Under the crown of an earmuff's plastic headband sits a foam pad 3 mm thick, and this piece carries it. The band's inner face there has a radius of 60 mm and is 40.4 mm wide between its stepped edges. Measured from the top of the arch, a key 6 mm wide stands at 29.7 degrees on each side; its lip reaches 2 mm back towards the top, at least 0.8 mm clear of the band. Beyond each key a low rib across the band begins at 32 degrees. The pad is glued on, and the whole must go in by hand without tools and stay there when the earmuffs are pulled on and off. It meets sweat and hair. We need 150,000 a year.

The keys and ribs already offer a hold, so the backing only has to be a springy strip that fits between them. I mould it in nylon (PA6), which stands repeated bending and sweat. It is 0.7 mm thick, which leaves at least 0.1 mm under the lips, and 40 mm wide.

It follows the band's 60 mm radius over 63.7 degrees, about 67 mm, and so ends 0.2 mm short of each rib. A notch in each end, 6.4 mm wide and 2.3 mm deep, takes a key with 0.2 mm of play at each side. The fitter bows the strip to shorten it, and it springs out under both lips. The keys then hold it down, sideways and lengthwise, since the floors of the notches meet their stems without play; the ribs, 0.2 mm beyond the ends, are only a second stop. The even wall needs only a simple two-part mould.

The part in CadQuery (millimetres):

```python
"""Pad backing."""

from math import cos, degrees, radians, sin
import cadquery as cq

crown_r = 60
pad_t = 3
backing_t = 0.7
flange_w = 0.7
pillows = 7
pillow_angle = 9.1
backing_w = 40
key_w = 6
key_l = 1.6
key_lip = 2
pad_r = crown_r - backing_t
pad_angle = pillows * pillow_angle / 2
key_angle = pad_angle - degrees((flange_w + key_l) / crown_r)
play = 0.2


def key_notches(reach):
    """A notch in each end of the backing, from reach short of a key's stem."""
    return (
        cq.Workplane("XY")
        .box(3 * pad_t, 4 * key_lip, key_w + 2 * play, centered=(True, False, True))
        .translate((pad_r, -reach, 0))
        .rotate((0, 0, 0), (0, 0, 1), 90 + key_angle)
        .mirror("YZ", union=True)
    )


end_x = sin(radians(pad_angle))
end_y = cos(radians(pad_angle))

backing = (
    cq.Workplane("XY")
    .moveTo(-crown_r * end_x, crown_r * end_y)
    .threePointArc((0, crown_r), (crown_r * end_x, crown_r * end_y))
    .lineTo(pad_r * end_x, pad_r * end_y)
    .threePointArc((0, pad_r), (-pad_r * end_x, pad_r * end_y))
    .close()
    .extrude(backing_w / 2, both=True)
    .cut(key_notches(0))
)

result = backing
```
